Two motors at the rear of a robot arm each drive a wheel on a central shaft.

- The wheels lie one behind the other: the teeth of one from 0 to 26 mm, those of the other from 30 to 56 mm.
- Both motor shafts stand 144 mm from the central axis. The reduction should be about 1.8; the tooth size is chosen here.
- Each pinion sits on a 20 mm shaft whose 6 x 6 x 32 key is centred at 28 mm.
- Motor and pinion come out together through the motor's 110 mm pilot bore.
- Torque 22 N m held, 45 N m on the brake; up to 3,600 rpm, in oil.
- 1,200 pinions a year, two to an arm.

The pilot bore limits the size. Module 3 with 34 teeth against 62 gives the 144 mm centres and a reduction of 1.82, and is 108 mm across the tips, 1 mm clear all round. Module 4 with 26 teeth would be 112 mm and wouldn't come out.

One shape does for both motors. The teeth take 26 mm of a 56 mm length and the hub the rest, so the pinion reaches the front wheel one way round and the rear wheel when it is reversed. The hub is 44 mm across and passes the other wheel's tips with 26 mm to spare. The keyway runs through, so the key fits either way.

On the brake a tooth takes only 45 / 0.051 = 0.9 kN. Speed matters more: at 3,600 rpm the teeth meet at 19 m/s. They are hobbed, case-hardened and honed from the ground bore.

The part in CadQuery (millimetres):

```python
"""Wrist pinion."""

import math
import cadquery as cq

PRESS = 0.01
KEY_WIDTH, KEY_ROOF = 6, 12.8  # for a shaft of 20: width, and roof from the axis
BACKLASH = 0.08


def polar(radius, angle):
    return radius * math.cos(math.radians(angle)), radius * math.sin(math.radians(angle))


def half_tooth(module, teeth, radius):
    """Half the angle that an involute tooth of 20 degrees spans at a radius."""
    base = module * teeth / 2 * math.cos(math.radians(20))
    involute = lambda r: math.tan(a := math.acos(min(base / r, 1))) - a
    return math.degrees((math.pi * module / 2 - BACKLASH) / (module * teeth) + involute(module * teeth / 2) - involute(radius))


def tooth_gaps(module, teeth, low, high):
    """The gaps between spur teeth, with one tooth on +x."""
    root, tip, base = module * (teeth / 2 - 1.25), module * (teeth / 2 + 1.1), module * teeth / 2 * math.cos(math.radians(20))
    radii = [base + (tip - base) * (k / 5) ** 1.5 for k in range(6)]
    spot = lambda r, way: polar(r, way * (180 / teeth - half_tooth(module, teeth, r)))
    right = [spot(r, -1) for r in radii]
    left = [spot(r, 1) for r in reversed(radii)]
    gap = (
        cq.Workplane("XY", origin=(0, 0, low))
        .moveTo(*spot(root, -1))
        .lineTo(*right[0])
        .spline(right[1:], includeCurrent=True)
        .threePointArc((tip, 0), left[0])
        .spline(left[1:], includeCurrent=True)
        .lineTo(*spot(root, 1))
        .threePointArc((root, 0), spot(root, -1))
        .close()
        .extrude(high - low)
        .val()
    )
    return cq.Compound.makeCompound(
        [gap.rotate(cq.Vector(0, 0, 0), cq.Vector(0, 0, 1), (k + 0.5) * 360 / teeth) for k in range(teeth)]
    )


REAR_MODULE = 3
REAR_PINION = 34
BORE = 20
WIDE = 26  # teeth from z = 0 to here
HUB = 22  # radius of the hub
LONG = 56  # top of the hub

bore = BORE / 2 - PRESS  # a little under the shaft's, as the gear is shrunk on
tip = REAR_MODULE * (REAR_PINION / 2 + 1)

profile = [
    (bore, 1),
    (bore + 1, 0),
    (tip - 1, 0),
    (tip, 1),
    (tip, WIDE - 1),
    (tip - 1, WIDE),
    (HUB, WIDE),
    (HUB, LONG - 1),
    (HUB - 1, LONG),
    (bore + 0.5, LONG),
    (bore, LONG - 0.5),
]

# The blank is turned by half a tooth so that its seam falls in a gap
blank = (
    cq.Workplane("XZ")
    .polyline(profile)
    .close()
    .revolve(360, (0, 0), (0, 1))
    .rotate((0, 0, 0), (0, 0, 1), 180 / REAR_PINION)
)

keyway = cq.Workplane("XY").center(KEY_ROOF / 2, 0).rect(KEY_ROOF, KEY_WIDTH).extrude(LONG)

result = blank.cut(tooth_gaps(REAR_MODULE, REAR_PINION, -1, WIDE + 1)).cut(keyway)
```
